- Sits between the shoulder of a hardened steel rod and an aluminium gripper finger, and passes the clamping force of an M8 nut.
- Rod: the shoulder bears out to 9.4 mm diameter; a stud of 7.97 mm passes through.
- Finger: a round recess, 14 mm across and 1.5 mm deep. The shoulder must end level with the finger's inner face.
- Force: about 6 kN, steady, plus 4.9 N m of bending from the grip.
- The finger must stay square to the rod.
- Indoors, with some grease. 1,000 a year.

The shoulder touches only a narrow ring, from 8.2 to 9.4 mm. That is about 16 mm², so 6 kN presses it at some 380 MPa. The grip's bending adds about 143 MPa on one side. Soft steel would sink there and the nut would lose its preload. I take 420 stainless, turned and parted from bar, then hardened.

An outside of 13.8 mm drops into the recess and spreads the force to about 65 MPa, which the aluminium carries.

The washer is 1.5 mm thick, so the rod's shoulder ends level with the finger. Both faces are ground after hardening, because any wedge in the washer would tilt the finger.

The part in CadQuery (millimetres):

```python
"""Flat washer."""

import cadquery as cq

WASHER_OD, WASHER_ID, WASHER_T = 13.8, 8.2, 1.5

result = (
    cq.Workplane("XY")
    .circle(WASHER_OD / 2)
    .circle(WASHER_ID / 2)
    .extrude(WASHER_T)
)
```
